When a quadcopter's rotor pulls upward, something must keep its spindle from leaving the bearings. That is this part's only job.

The spindle hangs below a sintered bronze bush whose flat lower face is 4.5 mm across with a 2.01 mm bore. From 0.3 mm below that face the steel spindle is stepped down from 1.97 to 1.50 mm, for a length of 4.6 mm, with a chamfered, knurled end. The part goes on from below, by hand press, up to the step.

It turns with the spindle at up to 7,600 rpm and rubs on the bush with 0.8 N. There is oil in the bush and none to be added later. A motor can stands 6.2 mm from the spindle's axis, so stay within 10 mm across. Yearly need: 400,000.

Acetal runs well on bronze, and it gives enough to be pressed on steel without splitting. So a plain moulded ring will do, with no clip or washer.

The bore is 1.47 mm for a 1.50 mm seat. At 3.5 mm the ring is more than twice as long as its bore is wide, so it grips well and sits square, and about 1 mm of spindle is left showing below. The bore's upper mouth opens to 1.63 mm, which leads it on to the seat; what is left of the top face still meets the spindle's step.

Outside it grows from 4.1 mm at the bottom to nearly 4.2 at the top, which is the mould's draft. The top face covers most of the bush's flange. With 0.8 N on about 10 mm² the pressure is 0.08 MPa. That is low, but at 7,600 rpm the face rubs at 1.2 m/s on average, and the two multiply to about 0.1 MPa·m/s, roughly all that plain acetal bears dry. So at full speed the ring relies on the oil that the bush gives off; run dry, it would have no margin.

The part in FreeCAD (millimetres):

```python
"""Collar, upright on the spindle's axis. z = 0 is its lower end; its top, at 3.5, meets the spindle's step, 0.3 below the bush."""

import math
import FreeCAD as App
import Part
from FreeCAD import Vector

FINE_DRAFT = math.tan(math.radians(0.6))  # the ring's outside; its bore is straight
COLLAR_D, COLLAR_H, COLLAR_BORE = 4.2, 3.5, 1.47

bottom_r = (COLLAR_D - 0.1) / 2
top_r = bottom_r + COLLAR_H * FINE_DRAFT
bore_r = COLLAR_BORE / 2

outline = Part.makePolygon([
    Vector(bore_r, 0, 0),
    Vector(bore_r, 0, COLLAR_H - 0.3),
    Vector(bore_r + 0.08, 0, COLLAR_H),
    Vector(top_r, 0, COLLAR_H),
    Vector(bottom_r, 0, 0),
    Vector(bore_r, 0, 0),
])
collar = Part.Face(outline).revolve(Vector(0, 0, 0), Vector(0, 0, 1), 360)

result = collar
Part.show(result)
```
